This is the body inside a robot's palm, between a plastic base and the fingers. Take x toward the little finger, y toward the palm, and z up from the base, with x = y = 0 on the hand's centreline.

- Base: four M3 screws at x 0 and 15, y -9 and 7; 3 mm dowels at (-2, -2) and (26, 0).
- Thumb: swings about a vertical axis at (-15.6, 2.9) on two flanged bearings, 4 x 9 x 4, with inner faces 14.4 mm apart about z = 12. A 40 N jolt acts along z, 90 mm from this axis. The thumb's housing swings past the carrier with its flank 6.5 mm from the axis and its top at z = 22.1.
- Thumb drive: 14.2 mm high, lies along x at z = 12 and reaches back to y = -18. It rocks on a vertical 4 mm axle at (33.5, -8.5) and pushes with 110 N.
- Palm plate: its face is at y = 15 at the base and leans back 2.4°. Six M2.5 screws hold it, at x -8, 10 and 28, z 2.3 and 21.4.
- Finger soles: z = 32.5 for x -18.8 to -0.2, 28.5 up to 18.8, then 23.5 up to 37.8.

Yearly need: 40.

One milled piece of 6061 keeps the thumb's bearings, its drive and the finger seats in line. Screwed plates would add joints in just that path.

A channel 14.6 mm high is cut from the palm side, so the drive drops in and the palm plate closes it. The floor is 4.7 mm thick and the roof 4.2 mm at the lowest finger seat; six M2.5 screws for the plate go into their edges. The rounded back wall is up to 2.9 mm thick.

The jolt loads each bearing with 40 × 90 / 18.4 = 196 N. Their seats lie in an ear of 6.1 mm radius, which leaves 1.6 mm round each bore. The bores are 9.025 mm, with room for retaining compound, because pressing could squeeze such small bearings. Recesses of 10.5 mm take the flanges, so both bearings go in from outside.

The drive's axle has a counterbore at each end, which keeps head and end screw below the surface. The top is stepped to carry three fingers at their own heights. The part is clear anodised.

CAD program (build123d, mm):

```python
"""Carrier. x and y are the brief's; z counts from the hand's flange, so the brief's z = 0 is z = 60 here."""

import math
from build123d import *

BOND_GAP = 0.025  # room for retaining compound in a bonded seat
SIDE_PLAY = 0.2
THREAD_PITCH = {1.6: 0.35, 2: 0.4, 2.5: 0.45, 3: 0.5, 4: 0.7, 5: 0.8, 6: 1, 12: 1}
PIN = 3
PIN_GRIP = 0.02
PIN_SEAT = PIN - PIN_GRIP
FINGERS = [("index", -28.5, 0, 15), ("middle", -9.5, 9, 23), ("ring", 9.5, 5, 37), ("little", 28.5, 0, 56)]
KNUCKLE_Y = 4.8
KNUCKLE_Z = 140
MODULE_WIDTH = 18.6
PHALANX_WIDTH = 14.4
CHANNEL = PHALANX_WIDTH + SIDE_PLAY
FOOT_AXLE = (4, 2.5, 5.5, 0.6, 2)
HEAD_SUNK = 0.1
SOLE, PALM_Y, PALM_LEAN = -56.5, 9.2, 2.4
LEAN = math.tan(math.radians(PALM_LEAN))
PALM_THREAD = 4.5
SWING_AXIS = (-15.6, 2.9)
SWING_PLANE = 72
SWING_FOOT = (33.5, -8.5)
SWING_BEARING = (4, 9, 4, 10.3)  # bore, outside, width, flange
SWING_SEAT, SWING_RECESS = SWING_BEARING[1] + BOND_GAP, 10.5
LUG_BOSS = (5.4, CHANNEL - SIDE_PLAY)
CARRIER_BOTTOM, CARRIER_TOP, CARRIER_END, CARRIER_LIP, CARRIER_WALL = 60, KNUCKLE_Z + SOLE, 37.8, 82.4, -18.4
STEP_BACK, EAR_RADIUS = -8, 6.1
CARRIER_BULGE = [(-16.8, CARRIER_TOP - 2.5, 2.5), (-4.3, 70.5, 17), (-17, CARRIER_BOTTOM + 2, 2)]
CARRIER_PLAN = [(45, -30, 0), (45, 22, 0), (-16, 22, 0), (*SWING_AXIS, EAR_RADIUS), (-9.8, -13.6, -4.5), (-5.3, -30, 0)]
PLATE_SCREWS = [(x, up) for x in (-8, 10, 28) for up in (-21.2, -2.1)]  # x, and up the palm face from CARRIER_TOP, the lowest finger seat
CARRIER_SCREWS, CARRIER_DOWELS, CARRIER_THREAD = [(x, y) for x in (0, 15) for y in (-9, 7)], [(-2, -2), (26, 0)], 6
UP = (Align.CENTER, Align.CENTER, Align.MIN)


def belt(circles):
    """The outline that runs anticlockwise round circles (u, v, radius)."""
    ways = [math.atan2(b[1] - a[1], b[0] - a[0]) - math.asin((b[2] - a[2]) / math.dist(a[:2], b[:2])) for a, b in zip(circles, circles[1:] + circles[:1])]
    arcs = []
    for (u, v, r), before, after in zip(circles, ways[-1:] + ways, ways):
        sweep = (after - before) % math.tau if r >= 0 else -((before - after) % math.tau)
        arcs.append([(u + r * math.sin(before + sweep * k / 2), v - r * math.cos(before + sweep * k / 2)) for k in range(3)])
    with BuildSketch() as sketch:
        with BuildLine():
            for arc, following in zip(arcs, arcs[1:] + arcs[:1]):
                if math.dist(arc[0], arc[1]) > 1e-6:
                    ThreePointArc(*arc)
                Line(arc[2], following[0])
        make_face()
    return sketch.sketch


def oblong(u0, u1, v0, v1, r=0):
    return belt([(u0 + r, v0 + r, r), (u1 - r, v0 + r, r), (u1 - r, v1 - r, r), (u0 + r, v1 - r, r)])


def turned(points):
    """The half section (radius, z) of a round piece."""
    return Plane.XZ * belt([(r, z, 0) for r, z in points])


def side(x):
    """The plane at x; u and v are y and z, and it extrudes toward +x."""
    return Plane.YZ.offset(x)


def level(y):
    """The plane at y; u and v are x and z, and it extrudes toward -y."""
    return Plane.XZ.offset(-y)


def between_heads(size, width):
    return width - 2 * (size[3] + HEAD_SUNK)


def axle_bore(size, width):
    """The room of an axle along z, through a fork of this width: a reamed bore, and a counterbore at each end."""
    with BuildPart() as room:
        Cylinder(size[0] / 2, width)
        with Locations([Rot(turn, 0, 0) * Pos(0, 0, between_heads(size, width) / 2) for turn in (0, 180)]):
            Cylinder(size[2] / 2, 4, align=UP)
    return room.part


def tapped(d, depth, pitch=None):
    """A blind tapped hole below its place: the thread, then the core hole and the drill's point."""
    pitch = pitch or THREAD_PITCH[d]
    core, drilled = (d - pitch) / 2, depth + 2 * pitch
    with BuildPart() as room:
        revolve(turned([(0, -drilled - 0.6 * core), (core, -drilled), (core, -depth), (d / 2, -depth), (d / 2, 0.2), (0, 0.2)]), Axis.Z)
    return room.part


MODULE_FACE = Pos(0, PALM_Y, SOLE) * Rot(90 + PALM_LEAN, 0, 0) * Rot(0, 180, 0)
PALM_FACE = Pos(0, KNUCKLE_Y, KNUCKLE_Z) * MODULE_FACE


def on_palm(x, up, rise=0):
    """A place on the palm face, whose own x runs against the hand's."""
    return Pos(-x, up + rise * math.hypot(1, LEAN))


STEPS = [(x - MODULE_WIDTH / 2, x + MODULE_WIDTH / 2, rise) for _, x, rise, _ in FINGERS if rise]
SWING_SEATS = [Pos(*SWING_AXIS, SWING_PLANE) * Rot(turn, 0, 0) * Pos(0, 0, LUG_BOSS[1] / 2) for turn in (180, 0)]  # inner faces of the bearings, z outward

top = CARRIER_TOP + max(rise for *_, rise in STEPS)
palm = lambda z: (KNUCKLE_Y + PALM_Y - (z - CARRIER_TOP) * LEAN, z, 0)
with BuildPart() as part:
    extrude(side(CARRIER_END) * belt([palm(CARRIER_BOTTOM), palm(top), (STEP_BACK, top, 0), (STEP_BACK, CARRIER_TOP, 0), *CARRIER_BULGE]), amount=SWING_AXIS[0] - 8 - CARRIER_END)
    with BuildPart(mode=Mode.INTERSECT):
        extrude(Plane.XY.offset(CARRIER_BOTTOM) * belt(CARRIER_PLAN), amount=CARRIER_TOP - CARRIER_BOTTOM)
        extrude(Plane.XY.offset(CARRIER_LIP) * oblong(STEPS[0][0], 45, -30, 22), amount=CARRIER_TOP - CARRIER_LIP)
        for x0, x1, rise in STEPS:
            extrude(Plane.XY.offset(CARRIER_TOP) * oblong(STEPS[0][0], x1, -30, 22), amount=rise)
    extrude(level(CARRIER_WALL) * oblong(-30, 45, SWING_PLANE - CHANNEL / 2, SWING_PLANE + CHANNEL / 2), amount=-40, mode=Mode.SUBTRACT)
    with Locations(SWING_AXIS):
        Cylinder(SWING_SEAT / 2, top + 1, align=UP, mode=Mode.SUBTRACT)
    with Locations([p * Pos(0, 0, SWING_BEARING[2] - 1) for p in SWING_SEATS]):
        Cylinder(SWING_RECESS / 2, top - CARRIER_BOTTOM, align=UP, mode=Mode.SUBTRACT)
    with Locations((*SWING_FOOT, SWING_PLANE)):
        add(axle_bore(FOOT_AXLE, MODULE_WIDTH), mode=Mode.SUBTRACT)
    for points, d in ((CARRIER_SCREWS, 3), (CARRIER_DOWELS, PIN_SEAT)):
        with Locations([(*p, CARRIER_BOTTOM) for p in points]):
            Cylinder(d / 2, CARRIER_THREAD, align=UP, mode=Mode.SUBTRACT)
    with Locations([PALM_FACE * on_palm(*p) for p in PLATE_SCREWS]):
        add(tapped(2.5, PALM_THREAD), mode=Mode.SUBTRACT)

result = part.part
```
